This shaft is the middle member of an actuator's gear train: it carries a wheel and drives the output gear. Stations are from the front bush's flange face.

- Front bush: 8 mm bore, 5.5 mm long with its flange. Rear bush: 8 mm bore, 8 mm long, flange face at 30 mm.
- Wheel to carry: 39 teeth, 14 mm bore, 6 mm wide, front face at 7.5 mm. It brings 4.1 N m at about 370 rpm.
- Output gear: module 1.5, 36 teeth, profile shift -0.25, from 15 to 25.5 mm, on an axis 36 mm away. It turns at a third of the shaft's speed.
- Another wheel, 41.6 mm across, turns on an axis 26 mm away, between 1 and 6.5 mm.
- Greased and enclosed; 30,000 a year.

A 3:1 step to 36 teeth needs 12 teeth. So few would be badly undercut, and a shift of +0.25 reduces that and suits the gear's -0.25. The teeth are cut on the shaft itself, 12.5 mm long, which covers the gear's face.

The neighbouring wheel comes within 5.2 mm of this axis. The neck there is therefore 9.6 mm, which leaves 0.4 mm. Behind it a 14.05 mm seat takes the carried wheel with a press fit, and the ends of the teeth stop the wheel in place.

The seat and the 12 mm body lie below the 15 mm root circle, so the hob runs out freely on both sides. Journals are 7.96 mm, and the shoulders are 29.5 mm apart, which leaves 0.5 mm of end play. I use 16MnCr5, case hardened, with journals and seat ground: the teeth carry 4.1 / 0.009 = 456 N.

CAD program (CadQuery, mm):

```python
"""Third pinion. A pinion shaft that runs in a front and a rear bush; z points to the rear.

z = 0 is the shoulder that runs against the front bush, drawn 0.2 mm behind that bush's flange face.
The stations named _X count from a plane 28 mm behind the same face.
"""

import math
import cadquery as cq

THIRD_PINION = (1.5, 12, 0.25)
BACKLASH = 0.06
FIRST_X = -27.8
SECOND_X = -20.5
SECOND_W = 6
OUTPUT_X = -13
OUTPUT_W = 10.5
SHAFT_D = 8
CLUSTER_NOSE_L, CLUSTER_NECK_D, CLUSTER_BODY_D = 5.2, 9.6, 12
BUSH_X, BUSH_L, FLANGE, RUNNING = 4, 8, 2, 0.04  # the rear bush, and the journals' play in both bushes
THRUST_X = BUSH_X - FLANGE - 0.3  # the shaft's rear shoulder
CLUSTER_SEAT = 14.05


def tan(degrees):
    return math.tan(math.radians(degrees))


def turned(*points):
    """A solid of revolution about z through (diameter, z) points."""
    return (
        cq.Workplane("XZ")
        .polyline([(d / 2, z) for d, z in points])
        .close()
        .revolve(360, (0, 0, 0), (0, 1, 0))
    )


def tip_d(gear):
    module, teeth, shift = gear
    return module * (teeth + 2 + 2 * shift)


def toothed(gear, z):
    """An involute outline of 20 degrees at height z, with a tooth on +x."""
    module, teeth, shift = gear
    pitch, tip = module * teeth / 2, tip_d(gear) / 2
    base, root = pitch * math.cos(math.radians(20)), tip - 2.25 * module
    involute = lambda r: math.tan(math.acos(base / r)) - math.acos(base / r)
    half = (module * (math.pi / 2 + 2 * shift * tan(20)) - BACKLASH) / (2 * pitch) + involute(pitch)
    at = lambda r, angle: (r * math.cos(angle), r * math.sin(angle))
    start = max(root, base)
    radii = [start + (tip - start) * (k / 4) ** 1.5 for k in range(5)]
    foot = half - involute(start)

    outline = cq.Workplane("XY", origin=(0, 0, z)).moveTo(*at(root, -foot))
    for k in range(teeth):
        middle = 2 * math.pi * k / teeth
        rising, falling = [
            [at(r, middle + side * (half - involute(r))) for r in radii] for side in (-1, 1)
        ]
        if root < base:
            outline = outline.lineTo(*rising[0])
        outline = (
            outline.spline(rising[1:], includeCurrent=True)
            .threePointArc(at(tip, middle), falling[-1])
            .spline(falling[-2::-1], includeCurrent=True)
        )
        if root < base:
            outline = outline.lineTo(*at(root, middle + foot))
        outline = outline.threePointArc(
            at(root, middle + math.pi / teeth), at(root, middle + 2 * math.pi / teeth - foot)
        )
    return outline.close()


CLUSTER_TEETH = (SECOND_X + SECOND_W - FIRST_X, OUTPUT_X + OUTPUT_W + 0.5 - FIRST_X)

(teeth, teeth_end), seat, thrust, journal = CLUSTER_TEETH, SECOND_X - FIRST_X, THRUST_X - FIRST_X, SHAFT_D - RUNNING

shaft = turned(
    (0, -CLUSTER_NOSE_L),
    (journal - 0.6, -CLUSTER_NOSE_L),
    (journal, 0.3 - CLUSTER_NOSE_L),
    (journal, 0),
    (CLUSTER_NECK_D, 0),
    (CLUSTER_NECK_D, seat),
    (CLUSTER_SEAT - 0.8, seat),
    (CLUSTER_SEAT, seat + 0.4),
    (CLUSTER_SEAT, teeth),
    (CLUSTER_BODY_D, teeth),
    (CLUSTER_BODY_D, thrust),
    (journal, thrust),
    (journal, thrust + BUSH_L),
    (journal - 2, thrust + BUSH_L + 1),
    (0, thrust + BUSH_L + 1),
)
pinion = shaft.union(toothed(THIRD_PINION, teeth).extrude(teeth_end - teeth))

result = pinion
```
